Keep grit and water off a short roller chain at the end of a robot's brush, and fingers away from it.

The chain runs beside a flat aluminium plate, round two equal sprockets. One axis is fixed; the other lies 133.25 mm behind it and moves up to 137.25 as the chain wears. Link plates sweep a 19.5 mm radius about each axis and reach 26 mm out from the plate; the pin ends sweep 17.1 mm and reach 27. Between the two runs, 22 mm is free. The plate has M4 threads on the line of the axes, 31.6 and 105.6 mm behind the fixed one, and a gasket 1.25 mm thick when fitted.

Two loose wear strips, 120 × 27.5 × 1.5 mm, must be held beside the runs, midway, where a slack chain would slap. To let the brush reach a kerb, stay within 60 mm of the plate. It sees sun, washing and knocks. 300 a year.

A deep, closed shell with inner ribs and bosses would be a moulding at higher numbers. At 300 a year I print it in PA12 powder, which needs no tool or draft, and the tough nylon takes knocks. It is dyed black.

The shell follows the chain: two 24 mm ends on 137.25 mm centres, so the moving sprocket is covered at both ends of its travel. Walls are 2.5 mm, which leaves 2 mm round the links. It is 30 mm deep. With the gasket, the inside ends 28.75 mm from the plate, 1.7 mm past the chain.

Two 13 mm bosses stand between the runs and take the screws. Deep counterbores leave a 4 mm seat near the plate, so short screws press on solid material and not on a tall column.

Ribs 1.5 mm thick and 2 mm high frame a slot for each wear strip at the closed end, and the gasket shuts the other. The ribs clear the link plates by 0.7 mm endways and the pin ends by 1.1 mm sideways. The outer edge is rounded to 3 mm.

The model, in CadQuery:

```python
"""Chain case. Origin on the open rim, midway along the case and 68.6 mm behind the fixed axis; x points toward that axis, z away from the plate."""

import cadquery as cq

SIDES = (-1, 1)  # rear, front
CLEAR = {3: 3.4, 4: 4.5, 5: 5.5, 6: 6.6, 8: 9}
CHAIN_PITCH = 9.525
CHAIN_SPAN = 14
CHAIN_SLACK = 0.1
CHAIN_CENTRES = CHAIN_SPAN * CHAIN_PITCH - CHAIN_SLACK
TAKE_UP = 4  # the motor slides back in slots to tighten the chain
CASE_R = 24
CASE_H = 30
CASE_WALL = 2.5
CASE_SCREW = 37
CASE_CENTRES, CASE_SCREW_SEAT = CHAIN_CENTRES + TAKE_UP, 4
STRIP, STRIP_PLAY, STRIP_RIB = (120, CASE_H - CASE_WALL, 1.5), 0.3, (1.5, 2)  # wear strips beside both runs of the chain, between a rib and the gasket

wall, (thick, high), slot = CASE_R - CASE_WALL, STRIP_RIB, STRIP[2] + STRIP_PLAY
screws = [(e * CASE_SCREW, 0) for e in SIDES]

cavity = (
    cq.Workplane("XY")
    .slot2D(CASE_CENTRES + 2 * wall, 2 * wall)
    .pushPoints(screws)
    .circle(6.5)
    .extrude(CASE_H - CASE_WALL)
)

# ribs round the wear strips
ribs = (
    cq.Workplane("XY", origin=(0, 0, CASE_H - CASE_WALL))
    .pushPoints([(0, e * (wall - (slot + thick) / 2)) for e in SIDES])
    .rect(STRIP[0] + STRIP_PLAY + 2 * thick, slot + thick)
    .extrude(-high)
    .pushPoints([(0, e * wall) for e in SIDES])
    .rect(STRIP[0] + STRIP_PLAY, 2 * slot)
    .cutBlind(-high)
)

case = (
    cq.Workplane("XY")
    .slot2D(CASE_CENTRES + 2 * CASE_R, 2 * CASE_R)
    .extrude(CASE_H)
    .faces(">Z")
    .edges()
    .fillet(3)
    .cut(cavity)
    .union(ribs)
)

result = (
    case.copyWorkplane(cq.Workplane("XY", origin=(0, 0, CASE_H)))
    .pushPoints(screws)
    .cboreHole(CLEAR[4], 8, CASE_H - CASE_SCREW_SEAT)
)
```
